- Job: the cup of a mixer grinder jar. It holds at least 1.4 litres of wet food and turns the swirl back onto the blade.
- Datum: underside of the floor, on the axis; handle toward +x.
- Lid: plugs 10 mm into a round 128 mm mouth and seats on a flat 140 mm rim.
- Below: a flat metal table, 56 mm across, at height 0. A boss in its middle, 28 mm across, rises to 4.3 mm, and the floor must clear it. Four M4 screws on a 47 mm circle, the first at 42 degrees.
- Centre: a 19 mm seal cap rises through the floor. A gasket round it, 25 mm across, must be pressed down to a top height of 6.4 mm.
- Blade: sweeps a 98 mm circle up to 22 mm high.
- Handle: flat seat at x = 63.4; two 4.2 mm screws at y = ±6.5, height 132. It reaches up to 147 and bears on the wall 13 mm below the screws. 75 N hangs in the jar.
- Height: 170 mm at most.
- Presses have no side action. 200,000 a year.

Abrasive food and daily washing call for stainless 304. I draw it from 0.6 mm sheet in three stages, with one anneal between them and none after the last. The handle screws pull with 75 × 63 / 13 ≈ 360 N, and the wall needs its drawn hardness there.

The wall leans from 51.7 mm inside radius at the floor to 60.7 mm, clear of the blade. It then steps out to a nearly straight band for the lid. With the rim at 150 mm the cup holds 1.55 litres.

Three oval breakers stand 3 mm into the swirl. Toward the lower tip each is upright and runs out into the wall, so a straight punch can leave.

The floor's centre is raised to put its underside at 6.4 mm, where it presses the gasket. The 19.6 mm hole clears the cap. The flat for the handle ends about 12 mm under the rim, so the mouth stays round. Holes are pierced after drawing, which would distort them.

The model, in CadQuery:

```python
"""Shell."""

import math
import cadquery as cq

SHELL_T = 0.6
RIM_R, RIM_Z = 70, 150
RIM_LIP = 2.2  # the rim's edge is turned down
MOUTH_R, BAND_R, STEP_R, FLOOR_R = 64, 63.7, 60.7, 51.7  # inside
STEP_Z0, STEP_Z1 = 120.5, 125
CONE_R0, CONE_R1, CONE_Z = 18, 13.3, 7  # raised centre of the floor
FLOOR_HOLE = 19.6
BREAKERS, BREAKER_TURN, BREAKER_Z, BREAKER_TIP = 3, 18, 66, 24  # heights of the middle and of the lower tip
BREAKER_L, BREAKER_W, BREAKER_DEPTH, BREAKER_BEND, BREAKER_CROWN = 78, 21, 3, 1, 150  # of its face
BREAKER_SLOPE = math.radians(35)
FLAT_X, FLAT_Z = 62.8, 137  # flat seat for the handle's screws; above it the mouth is round for the lid
SCREWS, SCREW_R, SCREW_TURN = 4, 23.5, 42
M4_CLEAR = 4.5
HANDLE_SCREW_Y, HANDLE_SCREW_Z = 6.5, 132
HANDLE_SCREW_AT = [(side * HANDLE_SCREW_Y, HANDLE_SCREW_Z) for side in (-1, 1)]
WALL_LEAN = (STEP_R - FLOOR_R) / (STEP_Z0 - SHELL_T)


def jar_form(out):
    """The drawn cup as a solid, out to that far beyond its inner face."""
    section = [(0, CONE_Z), (CONE_R1, CONE_Z), (CONE_R0, SHELL_T), (FLOOR_R, SHELL_T), (STEP_R, STEP_Z0), (BAND_R, STEP_Z1),
               (MOUTH_R, RIM_Z), (RIM_R, RIM_Z), (RIM_R, RIM_Z - RIM_LIP)]
    corners, radii = [], []
    for (x0, z0), (x, z), (x1, z1), r in zip(section, section[1:], section[2:], [2.2, 2, 5, 3, 3, 2, 1.8]):
        before, after = math.atan2(z - z0, x - x0), math.atan2(z1 - z, x1 - x)
        middle, turn = (before + after) / 2, after - before
        reach = out / math.cos(turn / 2)
        corners.append((x + reach * math.sin(middle), z - reach * math.cos(middle)))
        radii.append(r + math.copysign(out, turn))  # bends around the inside grow, the others shrink

    start, end = (0, CONE_Z - out), (RIM_R - out, RIM_Z - RIM_LIP)
    profile = cq.Sketch().polygon(
        [start, *corners, end, (RIM_R + 5, end[1]), (RIM_R + 5, RIM_Z + 5), (0, RIM_Z + 5), start]
    )
    for (x, z), r in zip(corners, radii):
        profile = profile.vertices(cq.NearestToPointSelector((x, z, 0))).fillet(r).reset()
    form = cq.Workplane("XZ").placeSketch(profile).revolve(360, (0, 0, 0), (0, 1, 0))

    x, z = FLAT_X + out, FLAT_Z - out * math.tan(math.radians(45 / 2))
    flat = (
        cq.Workplane("XZ")
        .polyline([(x, STEP_Z0), (x + 2, STEP_Z0), (x + 2, z + 2), (x, z)])
        .close()
        .extrude(MOUTH_R / 3, both=True)
    )
    return form.cut(flat)


def breaker(grow):
    """An oval flow breaker with a flat face and sloping sides, as the solid that dents the wall."""
    middle = (FLOOR_R + (BREAKER_Z - SHELL_T) * WALL_LEAN - BREAKER_DEPTH, 0, BREAKER_Z)
    face = cq.Plane(origin=middle, xDir=(-WALL_LEAN, 0, -1), normal=(1, 0, -WALL_LEAN))
    deep = 2 * BREAKER_DEPTH
    spread0 = grow * math.tan(BREAKER_SLOPE / 2)
    spread1 = spread0 + deep / math.tan(BREAKER_SLOPE)
    dent = (
        cq.Workplane(face)
        .workplane(offset=SHELL_T - grow)
        .ellipse(BREAKER_L / 2 + spread0, BREAKER_W / 2 + spread0)
        .workplane(offset=deep)
        .ellipse(BREAKER_L / 2 + spread1, BREAKER_W / 2 + spread1)
        .loft()
        .faces("<X")
        .edges()
        .fillet(BREAKER_BEND + grow)
    )
    # toward its lower tip it stands upright and runs out into the leaning wall, so that the punch draws out
    crown = (
        cq.Workplane("XY", origin=(FLOOR_R + BREAKER_TIP * WALL_LEAN + SHELL_T + BREAKER_CROWN, 0, 0))
        .circle(BREAKER_CROWN + grow)
        .extrude(RIM_Z)
    )
    return dent.intersect(crown)


def dented_form(out):
    """The same cup with its flow breakers."""
    form = jar_form(out)
    dent = breaker(SHELL_T - out)
    for i in range(BREAKERS):
        form = form.cut(dent.rotate((0, 0, 0), (0, 0, 1), BREAKER_TURN + i * 360 / BREAKERS))
    return form


floor_holes = (
    cq.Workplane("XY")
    .circle(FLOOR_HOLE / 2)
    .extrude(CONE_Z + 1, both=True)
)
screw_holes = (
    cq.Workplane("XY")
    .polarArray(SCREW_R, SCREW_TURN, 360, SCREWS)
    .circle(M4_CLEAR / 2)
    .extrude(CONE_Z + 1, both=True)
)
handle_holes = (
    cq.Workplane("YZ")
    .pushPoints(HANDLE_SCREW_AT)
    .circle(M4_CLEAR / 2)
    .extrude(RIM_R)
)

shell = (
    dented_form(SHELL_T)
    .cut(dented_form(0))
    .cut(floor_holes)
    .cut(screw_holes)
    .cut(handle_holes)
)

result = shell
```
